A robot's trunk hangs on one aluminium tube, 38 mm outside with a 2.5 mm wall. Each end lies in a half-round socket that is open on one side. Please design the piece that closes the socket and grips the tube, two a year.

From the tube's axis: the socket's flat faces lie 0.5 mm behind it, on both sides of the tube, and can take threads. At the tighter end the pocket is 78 mm wide across the tube, 21 mm high along it and 24 mm deep outward from the axis. Fasteners can come only from the open side.

The joint must hold the waist drive's 30 N m peak about the tube and the robot's 510 N hanging weight along it. Allow four times that weight for a fall into the tether. It will be opened now and then for service.

Friction has to hold 2 kN along the tube and 30 N m about it. Four M4 tightened to 3.5 kN each press with 14 kN. Over the tube's two sides, at a friction of 0.15, that holds 14 × 2 × 0.15 = 4.2 kN, or 4.2 kN × 19 mm = 80 N m.

The saddle is a 60 mm wide block, 20 mm along the tube, bored to 38 mm. It is cut off 0.5 mm short of the axis, which leaves a 1 mm gap to the socket, so the screws squeeze the tube and never close on metal.

Over the tube it thins to a round crown 4 mm thick, which keeps it 1 mm inside the pocket. The crown works as a strap: 7 kN / (4 × 20) = 88 N/mm², which suits 7075-T6. The ears end 16 mm from the axis, with flat seats for the heads. Two pieces are simply milled from plate.

CAD program (build123d, mm):

```python
"""Spine saddle. The spine runs along y, and the screws come from +z."""

import math
from build123d import *

CLEAR = {2: 2.4, 3: 3.4, 4: 4.5, 5: 5.5, 6: 6.6}
SPINE_D = 38
SOCKET_D = 46
SADDLE_W = 30
SADDLE_T = 16
SADDLE_H = 20
SADDLE_GAP = 1
SADDLE_HOLES = [(x, z) for x in (-24.5, 24.5) for z in (-5, 5)]
X = Vector(1, 0, 0)
Y = Vector(0, 1, 0)
DOWN = (Align.CENTER, Align.CENTER, Align.MAX)
MIDDLE = [(0, 0)]


def facing(origin, way, across=None):
    """The plane of a face that looks along way."""
    return Plane(origin, x_dir=across or (Y if abs(way.X) > 0.5 else X), z_dir=way)


def level(z):
    return Plane.XY.offset(z)


def ring_of(pcd, count, start=None):
    turns = [math.radians((180 / count if start is None else start) + 360 * k / count) for k in range(count)]
    return [(pcd / 2 * math.cos(t), pcd / 2 * math.sin(t)) for t in turns]


def both_sides(half):
    """An outline that is symmetric about its second axis, from its right half."""
    return [*half, *((-c[0], *c[1:]) for c in reversed(half))]


def outline(plane, corners, discs=(), blend=0):
    """A sketch from corners (u, v, radius if rounded) and discs (u, v, radius); blend rounds the hollow corners where they meet."""
    with BuildSketch(plane) as sketch:
        Polygon(*[c[:2] for c in corners], align=None)
        for u, v, r in (c for c in corners if len(c) > 2):
            fillet(sketch.vertices().sort_by_distance((u, v, 0))[0], r)
        for u, v, r in discs:
            with Locations((u, v)):
                Circle(r)
        if blend:
            face = sketch.face()
            hollow = [p for p in sketch.vertices() if sum(face.is_inside((p.X + u, p.Y + v, 0)) for u, v in ring_of(0.4, 48)) > 25]
            fillet(hollow, blend)
    return sketch.sketch


def bore(plane, spots, d, depth, lead=0):
    with Locations(plane), Locations(*spots):
        Cylinder(d / 2, depth, align=DOWN, mode=Mode.SUBTRACT)
        if lead:
            Cone(d / 2, d / 2 + lead, lead, align=DOWN, mode=Mode.SUBTRACT)


with BuildPart() as saddle:
    extrude(outline(Plane.XZ, both_sides([(SADDLE_W, -SOCKET_D), (SADDLE_W, SADDLE_T, 2)]), [(0, 0, SOCKET_D / 2)], 5.5), SADDLE_H / 2, both=True)
    split(bisect_by=level(SADDLE_GAP / 2), keep=Keep.TOP)
    bore(facing((0, SADDLE_H / 2, 0), Y), MIDDLE, SPINE_D, SADDLE_H)
    bore(level(SADDLE_T), SADDLE_HOLES, CLEAR[4], SADDLE_T)

result = saddle.part
```
